A field robot's lid rests on cross tubes, and this post carries the right-hand end of one. Datum: the ground, below the line where the tube's rear face meets the plane of the side wall's inner face.

- Side wall: two 4.2 mm holes, 12 mm behind the datum, at heights 197 and 233.
- Lid skirt, in the same plane as the wall: two M4 screws, 12 behind, at 401 and 416, driven from outside with the lid shut.
- Trim strip outside the post: a 3.5 mm tapping screw from inside, 12 behind, at 381; it needs 0.5 mm of freedom each way.
- Cross tube, 20 mm square: an M5 screw from the front, 14 inboard, at 421.
- The lid's underside is at 431. A cover with its top at 179.5 must slide out beneath the post.
- Load: 300 N downward on a bump. Rain gets in.
- 80 a year.

The screws come from two directions at right angles, so an angle section gives each a flat leg to bear on. I saw it from 25 x 25 x 2 mm aluminium 6063-T6 and drill it; nothing needs bending or welding.

Load doesn't set the section. Even through the holes near the top some 80 mm² remain, and 300 N gives about 4 MPa of plain compression there. What sets it is room for threads. Nobody can hold a nut behind a closed lid, so the M4 holes are 5.4 mm for clinch nuts and the M5 hole is 6.4. At 12 and 14 mm from the heel, the nuts' bodies clear each other inside the corner.

The trim strip's hole is 5 mm for a 3.5 mm screw, which leaves 0.75 mm each way. Two 4.2 mm holes take rivets into the wall.

The post runs from 183 to 428 mm. That leaves 3.5 mm over the sliding cover and 3 mm under the lid.

CAD program (FreeCAD, mm):

```python
"""Upright right."""

import FreeCAD as App
import Part
from FreeCAD import Vector

X = Vector(1, 0, 0)
Y = Vector(0, 1, 0)
GALV = 1.0
CLINCH = {4: (5.4, 7.9, 2.0), 5: (6.4, 8.7, 2.0)}  # clinch nuts: shank, body, height
RIVET_HOLE = 4.2
LID_HALF = 158
LID_Z = 432
SKIRT_Z = 386
INNER_Y = LID_HALF - GALV
ANGLE, ANGLE_T, POST_TOP, POST_FOOT, FRONT_POST_FOOT = 25, 2, 428, 183, 213
UPRIGHT_GAUGE = 12
CORNER_GAUGE = 17
CROSS_GAUGE = 14
POST_RIVETS, FRONT_POST_RIVETS, REAR_WALL_RIVETS = (197, 233), (222, 236), (215, 290, 365)
TUBE = 20
CROSS_Z = LID_Z - GALV - TUBE / 2
SKIRT_SCREWS = (401, 416)
CORNER_Y, CORNER_SCREWS = 149, (246, 319, 353, 389)
HEAT_PLAY = 2
TOP_STRIP = (370, SKIRT_Z)
STRIP_SCREW_EDGE = 5


def pierce(shape, point, way, d, reach=8):
    return shape.cut(Part.makeCylinder(d / 2, 2 * reach, point - way * reach, way))


def outline(z, *corners):
    points = [Vector(x, y, z) for x, y in corners]
    return Part.Face(Part.makePolygon(points + points[:1]))


def post_holes(kind):
    """A post's foot, and the holes (gauge, z, diameter) in its side leg and in its cross leg."""
    nut, strip = CLINCH[4][0], TOP_STRIP[1] - STRIP_SCREW_EDGE
    foot, gauge, rivets, skirt, cross = {
        "rear": (POST_FOOT, CORNER_GAUGE, POST_RIVETS, SKIRT_SCREWS[1:], [(CROSS_GAUGE, z, RIVET_HOLE) for z in REAR_WALL_RIVETS]),
        "upright": (POST_FOOT, UPRIGHT_GAUGE, POST_RIVETS, SKIRT_SCREWS, [(CROSS_GAUGE, CROSS_Z, CLINCH[5][0])]),
        "front": (FRONT_POST_FOOT, CORNER_GAUGE, FRONT_POST_RIVETS, SKIRT_SCREWS[:1], [(INNER_Y - CORNER_Y, z, nut) for z in CORNER_SCREWS])}[kind]
    sliding = 5 if kind == "upright" else 3.5 + 2 * HEAT_PLAY  # round the top strip's screw
    return foot, [(gauge, z, RIVET_HOLE) for z in rivets] + [(gauge, strip, sliding)] + [(gauge, z, nut) for z in skirt], cross


kind = "upright"
mirrored = True

foot, side, cross = post_holes(kind)
post = outline(foot, (0, 0), (ANGLE, 0), (ANGLE, ANGLE_T), (ANGLE_T, ANGLE_T), (ANGLE_T, ANGLE), (0, ANGLE)).extrude(Vector(0, 0, POST_TOP - foot))
for gauge, z, d in side:
    post = pierce(post, Vector(gauge, 0, z), Y, d)
for gauge, z, d in cross:
    post = pierce(post, Vector(0, gauge, z), X, d)
if mirrored:
    post = post.mirror(Vector(0, 0, 0), X - Y)

result = post
Part.show(result)
```
